Nine balls in a bearing must be kept evenly spaced. Two of these pieces, identical and facing each other, meet at the ball plane and do that together.
- Balls: 12.7 mm, on a 65 mm circle, free to roll.
- Inner ring shoulder 57 mm across, outer ring shoulder 73 mm; touch neither.
- Seals start 8 mm either side of the ball plane.
- The halves are joined by nine 2 mm rivets midway between the balls, heads 3.5 mm across.
- The cage carries no shaft load. It circles at about 0.4 of shaft speed, so up to 1,500 rpm, in grease.
- The balls are already in place when the halves go on, one from each side.
- 40,000 a year.

With no load to carry and 40,000 to make, this is a pressing in 0.8 mm DC01, soft enough to draw into pockets.

The strip is 6.7 mm wide on the 65 mm circle, from 58.3 to 71.7 mm across. That leaves 0.65 mm to each ring's shoulder. The nine pockets are spherical with 0.15 mm of play round the ball. Their backs stand 6.35 + 0.15 + 0.8 = 7.3 mm from the ball plane, 0.7 mm short of the seals.

The flats between the pockets hold the rivets in 2.2 mm holes. The bend there has a 2.4 mm radius: round enough to draw, yet it leaves the flat 3.9 mm long for a 3.5 mm head. Both edges and the holes are cut after forming, because drawing the pockets would pull them out of shape.

The part in build123d (millimetres):

```python
"""Cage half."""

from build123d import *

BALLS, BALL_D, BALL_CIRCLE = 9, 12.7, 65
CAGE_T, CAGE_W, CAGE_PLAY, CAGE_BEND = 0.8, 6.7, 0.15, 2.4
RIVET_HOLE = 2.2
UP = (Align.CENTER, Align.CENTER, Align.MIN)


def cage_form(lift, bend_r):
    """All that lies under one side of the cage's strip: a plate with a dome for each ball."""
    with BuildPart() as form:
        with PolarLocations(BALL_CIRCLE / 2, BALLS):
            Sphere(BALL_D / 2 + CAGE_PLAY + lift, rotation=(0, 90, 0))
        with Locations((0, 0, lift - BALL_D)):
            Cylinder(BALL_CIRCLE, BALL_D, align=UP)
        fillet(form.edges(Select.NEW), bend_r)
    return form.part


def rivet_places():
    return PolarLocations(BALL_CIRCLE / 2, BALLS, 180 / BALLS)


with BuildPart() as cage:
    with BuildSketch():
        Circle((BALL_CIRCLE + CAGE_W) / 2)
        Circle((BALL_CIRCLE - CAGE_W) / 2, mode=Mode.SUBTRACT)
        with rivet_places():
            Circle(RIVET_HOLE / 2, mode=Mode.SUBTRACT)
    extrude(amount=BALL_D)
    add(cage_form(CAGE_T, CAGE_BEND), mode=Mode.INTERSECT)
    add(cage_form(0, CAGE_BEND + CAGE_T), mode=Mode.SUBTRACT)

result = cage.part
```
